- Drive wheel body of an 8.5 kg robotic mower. Datum: the axle, z outward from the tread's middle, mm.
- Steel hub at its centre: hexagon 19 across flats from z = -12 to 6, round ends of 16 to -15 and 9. A nut and washer bear on the hub's outer end.
- A soft TPE tyre goes round it: 170 inside at the outer edge, 50 wide, reaching 200 across. It must not creep round or peel off.
- A decorative cap sits in the outer face: 131.6 across at z = 9.3, 147.2 at z = 25. It has three hooks at radius 63.4, 8 wide, that catch 0.8 inward at z = -3.
- Loads: 83 N on the tread, 7 N·m peak.
- Mud, sun, stones.
- 40,000 a year.

PP-GF30 is stiff, indifferent to water and fertiliser, and a matching TPE bonds to it in the mould. The tyre therefore needs no glue or keys.

The body is moulded round the steel hub. At 7 N·m the hexagon's six flats press the plastic with about 9 N/mm², and that only at the motor's peak. The boss also closes over both ends of the hexagon, so the hub can't slide out. The hub's faces stay bare, and the nut clamps steel only.

The rim is a 3 mm wall with a dished face that takes the cap. Six ribs join boss, dish and rim behind, with a ring at radius 40 tying them together. They are about 2 thick where they meet the dish, two thirds of its wall, to keep sink marks on the face small.

Three slots in the dish's floor let the cap's hooks through, and ledges behind them hold the barbs. All of it is open toward one side or the other, so the mould needs no slides.

The part in build123d (millimetres):

```python
"""Wheel."""

import math
from build123d import *

LEAST_DRAFT = 0.55
WALL = 3.0
WHEEL_R = 100
WHEEL_HALF = 25
RIM_R = 85
DISH_R, DISH_FLOOR_R, DISH_Z, HUB_BACK = 74, 66, 9, -15
SPOKES = 6
HOOKS = 3
HOOK_R = 63.4
HOOK_Z = -3
HOOK_WIDE = 8
WHEEL_HUB, WHEEL_BOSS_R = (16, 19, 3), 13.6  # diameter of the hub's ends, flats of its hexagon, length of each end


def tan(degrees):
    return math.tan(math.radians(degrees))


def polar(r, degrees):
    return r * math.cos(math.radians(degrees)), r * math.sin(math.radians(degrees))


def both(corners):
    """A right half and its mirror image, as one closed outline."""
    return corners + [(c[0], -c[1], *c[2:]) for c in corners[::-1]]


def oblong(x0, x1, half, r=0):
    return both([(x0, half, r), (x1, half, r)])


def hexagon(flats):
    return [polar(flats / math.sqrt(3), 60 * k) for k in range(6)]


def outline(corners, grow=0.0):
    """The wire round (x, y, corner radius), grown outward on every side."""
    points = [Vector(c[:2]) for c in corners]
    turn = 1 if sum(a.cross(b).Z for a, b in zip(points, points[1:] + points[:1])) > 0 else -1
    ends, edges = [], []
    for k, p in enumerate(points):
        a, b = (p - points[k - 1]).normalized(), (points[(k + 1) % len(points)] - p).normalized()
        p += (a + b).cross(Vector(0, 0, turn)) * (grow / (1 + a.dot(b)))
        r = len(corners[k]) > 2 and corners[k][2] and max(corners[k][2] + grow * math.copysign(1, a.cross(b).Z * turn), 0.3)
        back = r * abs(a.cross(b).Z) / (1 + a.dot(b))
        ends.append((p - a * back, a, p + b * back))
    for (start, way, end), after in zip(ends, ends[1:] + ends[:1]):
        if (end - start).length > 1e-6:
            edges.append(Edge.make_tangent_arc(start, way, end))
        edges.append(Edge.make_line(end, after[0]))
    return Wire(edges)


def section(corners):
    """A sketch of (radius, z) corners, to revolve about z."""
    return Plane.XZ * Face(outline(corners))


def frustum(*levels):
    """The ruled solid through (outline, z) or (outline, z, grow)."""
    return Solid.make_loft([Pos(Z=z) * outline(corners, *grow) for corners, z, *grow in levels], ruled=True)


def prism(corners, z0, z1, grow=0.0, draft=0.0):
    """An outline extruded from z0 to z1, narrowing by the draft on its way."""
    if draft:
        return frustum((corners, z0, grow), (corners, z1, grow - abs(z1 - z0) * tan(draft)))
    return Solid.extrude(Face(Pos(Z=z0) * outline(corners, grow)), (0, 0, z1 - z0))


def across(corners, grow=0.0, half=220):
    """A side view of (x, z, radius) corners, extruded to both sides."""
    return Plane.XZ * prism(corners, -half, half, grow)


def post(x, y, z0, z1, d, draft=0.0):
    """A boss or core pin of diameter d at z0, widening by the draft toward z1."""
    plane = Plane((x, y, z0), z_dir=(0, 0, math.copysign(1, z1 - z0)))
    if draft:
        return Solid.make_cone(d / 2, d / 2 + abs(z1 - z0) * tan(draft), abs(z1 - z0), plane)
    return Solid.make_cylinder(d / 2, abs(z1 - z0), plane)


RIM_BACK_R = RIM_R + 2 * WHEEL_HALF * tan(LEAST_DRAFT)
HOOK_ANGLES = [180 / SPOKES + k * 360 / HOOKS for k in range(HOOKS)]


def hub_form():
    d, flats, end = WHEEL_HUB
    return post(0, 0, HUB_BACK, DISH_Z, d) + prism([(*corner, 1.5) for corner in hexagon(flats)], HUB_BACK + end, DISH_Z - end)


z, low = WHEEL_HALF, HUB_BACK + 1
rib = across([(8, low), (8, DISH_Z - 2), (DISH_FLOOR_R + 1, DISH_Z - 2), (DISH_R + 1, z - 2), (RIM_R - 1.5, z - 2), (RIM_R - 1.5, low)], half=2)
with BuildPart() as wheel:
    revolve(section([(0, DISH_Z), (DISH_FLOOR_R, DISH_Z, 1), (DISH_R, z), (RIM_R, z), (RIM_BACK_R, -z), (RIM_BACK_R - WALL, -z), (RIM_R - WALL, z - WALL, 1.5),
                     (DISH_R + 1.8, z - WALL, 1), (DISH_FLOOR_R + 1.8, DISH_Z - WALL, 3), (WHEEL_BOSS_R + 0.3, DISH_Z - WALL, 1.5), (WHEEL_BOSS_R, HUB_BACK), (0, HUB_BACK)]), Axis.Z)
    for r in (77, 81):  # rings on the rim's face
        revolve(section([(r - 0.7, z), (r - 0.4, z - 0.7), (r + 0.4, z - 0.7), (r + 0.7, z)]), Axis.Z, mode=Mode.SUBTRACT)
    # ribs, the hub's room, and the slots and ledges for the cap's hooks
    with PolarLocations(0, SPOKES):
        add(rib & prism(oblong(0, WHEEL_R, 1.2), z, -z, 0, LEAST_DRAFT))
    revolve(section([(39, DISH_Z - 2), (41.2, DISH_Z - 2), (40.9, HUB_BACK + 4), (39.3, HUB_BACK + 4)]), Axis.Z)
    add(hub_form(), mode=Mode.SUBTRACT)
    with PolarLocations(0, HOOKS, HOOK_ANGLES[0]):
        add(prism(oblong(HOOK_R - 2.2, HOOK_R - 0.2, HOOK_WIDE / 2 + 1), DISH_Z - 2, HOOK_Z + 0.1, 0, LEAST_DRAFT))
        add(prism(oblong(HOOK_R - 0.2, HOOK_R + 2.6, HOOK_WIDE / 2 + 0.3), DISH_Z - WALL, DISH_Z + 1), mode=Mode.SUBTRACT)

result = wheel.part
```
